This is the moving table of a belt-driven slide, 400 a year, which bears 1,200 N downward and strand pulls up to 1,040 N. With x from its middle, y from the centre line and z from the slide's base, two 20 mm shafts lie at y ±55, z 31, each with two ball bushes 32 x 45, a 56.5 mm spacer tube with a 32 mm wide grease groove, DIN 472 circlips and 5 mm wipers. An AT5 belt, 32 wide, has its backs at z 51 and 11, and its ends sit on the toothed ribs of two clamp plates, 60 wide and 9 thick with tops at z 43.5 and the ribs, 32 wide, up to z 49.55: one has M4 threads at x 45, y ±20 and stops on 5 mm dowels at x 70, y ±24, while the other has M4 threads at x -33.5, y ±20, slides 16 mm, and has 12 mm thick ears with M4 draw screws at y ±24, z 52; users need M4 on 100 x 80 and DIN 562 M5 and M8 nuts.

Nearly everything here runs straight along x, so I extrude the section in 6063-T6 and saw it 160 mm long: T-slots on all four sides, a belt channel, ledges for the clamps and two voids. Both bush seats of a shaft are bored 32 H7 in one pass, which keeps the bushes in line.

The deck is 16 mm thick. A groove 33 mm wide has its roof milled at z 51, so the belt lies flat against it. The ledges at z 34 let a loose clamp drop only 0.5 mm, less than a belt tooth is high. A notch 16.5 mm deep takes the ears and leaves 4.5 mm for tightening, and the lock screws pass through oblong holes. Two M8 x 1 grease nipples sit recessed in the other end, reachable with the slide bolted down, and a riser leads from each passage into the spacer's groove. The underside clears the base by 1 mm.

CAD program (build123d, mm):

```python
"""Carriage."""

from build123d import *

LEAD_IN = 0.5
EDGE_R = 1.5  # long edges of the aluminium pieces
TAP_DRILL = {4: 3.3, 5: 4.2, 10: 8.5}
CLEARANCE = {4: 4.5, 5: 5.5}  # ISO 273 medium
COUNTERBORE = {4: 8, 5: 10}
BORE_CLIPS = {28: (29.4, 4.8, 2.9, 2, 5.4), 32: (33.7, 5.4, 3.2, 2.5, 6.6)}  # DIN 472: groove, lug, back, hole, gap
BORE_CLIP_T, BORE_CLIP_SLOT = 1.2, 1.3
SLOT_M8 = (8.2, 3, 13.2, 4.5)  # T-slot for DIN 562 M8 square nuts: mouth, lip, room's width, room's depth
SLOT_M5 = (5.2, 1.8, 8.5, 3.2)  # T-slot for DIN 562 M5 square nuts
WIDTH = 156
HEIGHT = 60
AXIS_Z = 31  # shafts above the base
SHAFT_Y = 55
SLOT_Y = 58.5  # T-slots on top and below
CARRIAGE_L = 160
CARRIAGE_LIFT = 1  # over the base
CARRIAGE_SLOT_ZS = (12, 44)
CHANNEL_W, CHANNEL_MOUTH_W, CHANNEL_STEP_Z = 61, 66, 27
LEDGE_Y, LEDGE_Z, LEDGE_T = 28, 34, 2  # the clamps slide in on two ledges, too high for the belt to leave their teeth
DECK_Z = 44  # underside of the deck
BELT_GROOVE_W, BELT_GROOVE_Z = 33, 51  # its roof is milled
VOID_D, VOID_Y, VOID_Z = 10, 39, 50  # two voids of the extrusion
PROFILE_R = 0.5
DECK_HOLES = (100, 80)  # four M4
NOTCH_DEPTH = 16.5
CLAMP_SCREW_Y = 20
CLAMP_SCREW_SINK = 4.4
FIXED_X = 45
STOP_PIN_HOLE = 4.98
STOP_PIN_DEPTH = 6
STOP_PIN_X = 70
STOP_PIN_Y = 24
LOCK_SLOT_X = -37
LOCK_SLOT_RUN = 16.5
DRAW_Y, DRAW_Z, DRAW_THREAD, DRAW_DRILL = 24, 52, 13.5, 15  # M4 screws that draw the belt tight, and carry its pull
BUSH_D = 32
WIPER_W = 5
WIPER_X = CARRIAGE_L / 2 - LEAD_IN - WIPER_W
BUSH_CLIP_X = WIPER_X - BORE_CLIP_T  # each wiper is pressed home on its circlip
NIPPLE_Y, NIPPLE_Z, NIPPLE_RECESS_D, NIPPLE_RECESS_DEPTH = 41, 10.5, 14, 4  # in the +x end
NIPPLE_D = 8
NIPPLE_PITCH = 1
NIPPLE_THREAD = 8.5
PASSAGE_D, PASSAGE_END_X = NIPPLE_D - NIPPLE_PITCH, 9
RISER_X, RISER_Y, RISER_TOP_Z = 12, 43, 24  # from the passage up into the spacer's groove, plugged below
ON = (Align.CENTER, Align.CENTER, Align.MIN)
UNDER = (Align.CENTER, Align.CENTER, Align.MAX)
SIDES = (-1, 1)


def disc(d, z0, z1, mode=Mode.ADD):
    """A round step about z."""
    with Locations((0, 0, z0)):
        Cylinder(d / 2, z1 - z0, align=ON, mode=mode)


def bore(d, z0, z1):
    disc(d, z0, z1, Mode.SUBTRACT)


def sink(d, depth, lead_in=0):
    """A hole down from each place, with a chamfer at its mouth."""
    Cylinder(d / 2, depth, align=UNDER, mode=Mode.SUBTRACT)
    if lead_in:
        Cone(d / 2, d / 2 + lead_in, lead_in, align=UNDER, mode=Mode.SUBTRACT)


def t_slot(size):
    """Cuts a T-slot into a sketch: its mouth at the place, its room toward -y."""
    mouth, lip, width, depth = size
    Rectangle(mouth, lip, align=(Align.CENTER, Align.MAX), mode=Mode.SUBTRACT)
    with Locations((0, -lip)):
        Rectangle(width, depth, align=(Align.CENTER, Align.MAX), mode=Mode.SUBTRACT)


def carriage_profile(roof_stock=0):
    """The extrusion across y and z, without the bores."""
    with BuildSketch(mode=Mode.PRIVATE) as profile:
        with Locations((0, (HEIGHT + CARRIAGE_LIFT) / 2)):
            RectangleRounded(WIDTH, HEIGHT - CARRIAGE_LIFT, EDGE_R)
        half = [(CHANNEL_MOUTH_W / 2, 0), (CHANNEL_MOUTH_W / 2, CHANNEL_STEP_Z), (LEDGE_Y, LEDGE_Z - LEDGE_T), (LEDGE_Y, LEDGE_Z), (CHANNEL_W / 2, LEDGE_Z),
                (CHANNEL_W / 2, DECK_Z), (BELT_GROOVE_W / 2, DECK_Z), (BELT_GROOVE_W / 2, BELT_GROOVE_Z - roof_stock)]
        Polygon(*half, *[(-y, z) for y, z in half[::-1]], align=None, mode=Mode.SUBTRACT)
        with Locations(*[Location((side * SLOT_Y, z), turn) for side in SIDES for z, turn in ((HEIGHT, 0), (CARRIAGE_LIFT, 180))]):
            t_slot(SLOT_M8)
        with Locations(*[Location((side * WIDTH / 2, z), -90 * side) for side in SIDES for z in CARRIAGE_SLOT_ZS]):
            t_slot(SLOT_M5)
        slots = [v for v in profile.vertices() if abs(v.X) > SLOT_Y - SLOT_M8[2] and (abs(v.X) < WIDTH / 2 - 2 * EDGE_R or 2 * EDGE_R < v.Y < HEIGHT - 2 * EDGE_R)]
        fillet(slots, PROFILE_R)
        with Locations(*[(side * VOID_Y, VOID_Z) for side in SIDES]):
            Circle(VOID_D / 2, mode=Mode.SUBTRACT)
    return profile.sketch


notch_x = -CARRIAGE_L / 2 + NOTCH_DEPTH
with BuildPart() as carriage:
    extrude(Plane.YZ * carriage_profile(), amount=CARRIAGE_L / 2, both=True)
    for end in SIDES:  # H7 bores for the ball bushes, with DIN 472 grooves
        with Locations(*[Plane((end * CARRIAGE_L / 2, side * SHAFT_Y, AXIS_Z), (0, 1, 0), (end, 0, 0)) for side in SIDES]):
            sink(BUSH_D, CARRIAGE_L, LEAD_IN)
            bore(BORE_CLIPS[BUSH_D][0], BUSH_CLIP_X - CARRIAGE_L / 2, BUSH_CLIP_X - CARRIAGE_L / 2 + BORE_CLIP_SLOT)
    with Locations((notch_x, 0, HEIGHT)):  # notch for the tension clamp's ears
        Box(NOTCH_DEPTH, CHANNEL_W, HEIGHT - DECK_Z, align=(Align.MAX, Align.CENTER, Align.MAX), mode=Mode.SUBTRACT)
    with Locations(*[Plane((notch_x, side * DRAW_Y, DRAW_Z), (0, 1, 0), (-1, 0, 0)) for side in SIDES]):
        sink(4, DRAW_THREAD)
        sink(TAP_DRILL[4], DRAW_DRILL)
    for width, depth in ((COUNTERBORE[4], CLAMP_SCREW_SINK), (CLEARANCE[4], HEIGHT - DECK_Z)):  # oblong and round holes for the clamps
        with BuildSketch(Plane.XY.offset(HEIGHT)):
            with Locations(*[(LOCK_SLOT_X, side * CLAMP_SCREW_Y) for side in SIDES]):
                SlotCenterToCenter(LOCK_SLOT_RUN, width)
            with Locations(*[(FIXED_X, side * CLAMP_SCREW_Y) for side in SIDES]):
                Circle(width / 2)
        extrude(amount=-depth, mode=Mode.SUBTRACT)
    with Locations(*[Plane((STOP_PIN_X, side * STOP_PIN_Y, DECK_Z), (1, 0, 0), (0, 0, -1)) for side in SIDES]):
        sink(STOP_PIN_HOLE, STOP_PIN_DEPTH)
    with Locations((0, 0, HEIGHT)):
        with GridLocations(*DECK_HOLES, 2, 2):
            sink(4, HEIGHT - VOID_Z)  # M4 into the voids
    with Locations(*[Plane((CARRIAGE_L / 2, side * NIPPLE_Y, NIPPLE_Z), (0, 1, 0), (1, 0, 0)) for side in SIDES]):  # grease passages
        sink(NIPPLE_RECESS_D, NIPPLE_RECESS_DEPTH)
        sink(NIPPLE_D, NIPPLE_RECESS_DEPTH + NIPPLE_THREAD)
        sink(PASSAGE_D, CARRIAGE_L / 2 - PASSAGE_END_X)
    with Locations(*[Plane((RISER_X, side * RISER_Y, CARRIAGE_LIFT), (1, 0, 0), (0, 0, -1)) for side in SIDES]):
        sink(5, NIPPLE_Z - CARRIAGE_LIFT)  # M5
        sink(TAP_DRILL[5], RISER_TOP_Z - CARRIAGE_LIFT)

result = carriage.part
```
